Cable terminals in an outdoor 200 A electricity meter socket are open channels, so that stiff cables can be laid in from the front; this part then closes the channel over the cable and carries an M14 x 1.5 clamp screw. Measured from the channel's floor, the channel is 18 mm wide between walls that end 36.5 mm up, and each wall has a groove 3 mm deep from 22.2 to 26.5 mm up; a stop leaves 26.5 mm of groove in four terminals, and 63.5 mm for two of these parts in a row in a fifth. Six per socket, 120,000 a year, are slid in endwise by hand with the screw and its 17 x 4 mm pressure plate already fitted, must leave room for a 17.3 mm cable under that plate, and take 28 N m on the screw, which is about 10 kN.

The screw pushes this part out of the channel with 10 kN, and the grooves must hold it back. Its section is an upside-down T, the same all along, so it is extruded in 6061-T6, sawn, drilled, tapped and tinned.

The tongues are 23.4 mm across and 4 thick, with 0.3 mm of play a side and in height, so the part slides by hand. Where only 26.5 mm is engaged, each tongue bends with 5000 x 1.65 / (26.5 x 4² / 6) = 117 MPa, against about 240 yield.

The stem is 17.4 mm wide and 14 high. That gives the thread one full diameter of length and ends flush with the walls. The thread leaves only 1.7 mm of stem at its sides, so the 8 mm of metal at each end of the hole carries the bending.

With the underside 22.5 mm up, 18.5 mm is free below the plate. A length of 30 mm lets two fit in the 63.5 mm groove.

CAD program (build123d, mm):

```python
"""Lug cap. Its underside is z = 0, 22.5 mm above the channel's floor; the channel runs along y."""

from build123d import *

LUG_L = 30
CHANNEL = 18
SLIDER_T = 14
TONGUE_W = 3
TONGUE_T = 4
SLIDE_PLAY = 0.3
CLAMP_D = 14
FOOT = (Align.CENTER, Align.MIN)


def slider_section():
    with BuildSketch() as section:
        Rectangle(CHANNEL + 2 * (TONGUE_W - SLIDE_PLAY), TONGUE_T, align=FOOT)
        Rectangle(CHANNEL - 2 * SLIDE_PLAY, SLIDER_T, align=FOOT)
        fillet(section.vertices(), 0.4)
    return section.sketch


with BuildPart() as cap:
    with BuildSketch(Plane.XZ):
        add(slider_section())
    extrude(amount=LUG_L / 2, both=True)
    Hole(CLAMP_D / 2)

result = cap.part
```
